This cross-beam joins the two side frames of a model railway truck and carries one end of the car. Datum: the swivel axis and the beam's top face; mm.

- The car rests on the top face through a pad 6.2 across. A 4.2 boss continues 2.8 below it, closed by a 5.6 screw head.
- The truck must swivel freely and rock slightly.
- Each side frame has a through slot 4.54 wide and 1.44 high, centred 1.75 below the top face. Its inner face must sit 9.4 from the axis, which gives the axles their end play; its outer face is at 12.3.
- Wheels stand 7.2 to 10 from the axis at each side, with 8 between them fore and aft.
- Load 0.52 N, from a 105 g car on two trucks.
- 40,000 a year.

Acetal slides well on the car's pad and grips when pressed, so one moulding serves as both bearing and joint.

The thick middle of the beam is 18.8 mm long. Its ends are the shoulders against which the side frames seat, so this one length sets the axles' end play. Beyond the shoulders, tenons of 4.6 × 1.5 mm press into the slots with 0.06 mm of grip. Their 0.2 mm chamfers lead them in, and they show 0.95 mm outside.

The beam is 2.5 mm thick on a 2.8 mm boss, which leaves 0.3 mm for rocking. The bore is 4.5 mm, for 0.3 mm of play.

A beam 4.6 mm wide passes easily between the wheels, but the bore would leave only 0.05 mm at each side. A round hub of 8.6 mm restores a 2 mm wall. The underside is flat, so the mould parts there.

The model, in FreeCAD:

```python
"""Truck bolster. Its shoulders set the side frames apart, and so the axles' end play; its ends show outside them.

The swivel axis is z. Heights count from the foot of the wheel flanges, so the beam's top face lies at z = 9.4.
"""

import FreeCAD as App
import Part
from FreeCAD import Vector

SIDE_X, SIDE_T = 10.6, 1.7
TRUCK_TOP = 9.4
TRUCK_T, TRUCK_BEAM_W, TRUCK_HUB_D = 2.5, 4.6, 8.6  # bolster
TENON_T = 1.5
COLLAR_L = 1.2
NEST_OUT = 0.95
PIVOT_D = 4.2
PIVOT_PLAY = 0.3

base = Vector(0, 0, TRUCK_TOP - TRUCK_T)

tenon_x = SIDE_X + SIDE_T + NEST_OUT
tenons = Part.makeBox(2 * tenon_x, TRUCK_BEAM_W, TENON_T, base + Vector(-tenon_x, -TRUCK_BEAM_W / 2, 0))
# upright and top edges of both ends
end_edges = [
    e for e in tenons.Edges
    if abs(e.CenterOfMass.x) > SIDE_X and e.CenterOfMass.z > base.z + TENON_T / 4
]
tenons = tenons.makeChamfer(0.2, end_edges)

beam_x = SIDE_X - COLLAR_L
beam = Part.makeBox(2 * beam_x, TRUCK_BEAM_W, TRUCK_T, base + Vector(-beam_x, -TRUCK_BEAM_W / 2, 0))
hub = Part.makeCylinder(TRUCK_HUB_D / 2, TRUCK_T, base)
pivot_hole = Part.makeCylinder((PIVOT_D + PIVOT_PLAY) / 2, TRUCK_T + 2, base - Vector(0, 0, 1))

bolster = tenons.fuse(beam).fuse(hub).cut(pivot_hole).removeSplitter()

result = bolster
Part.show(result)
```
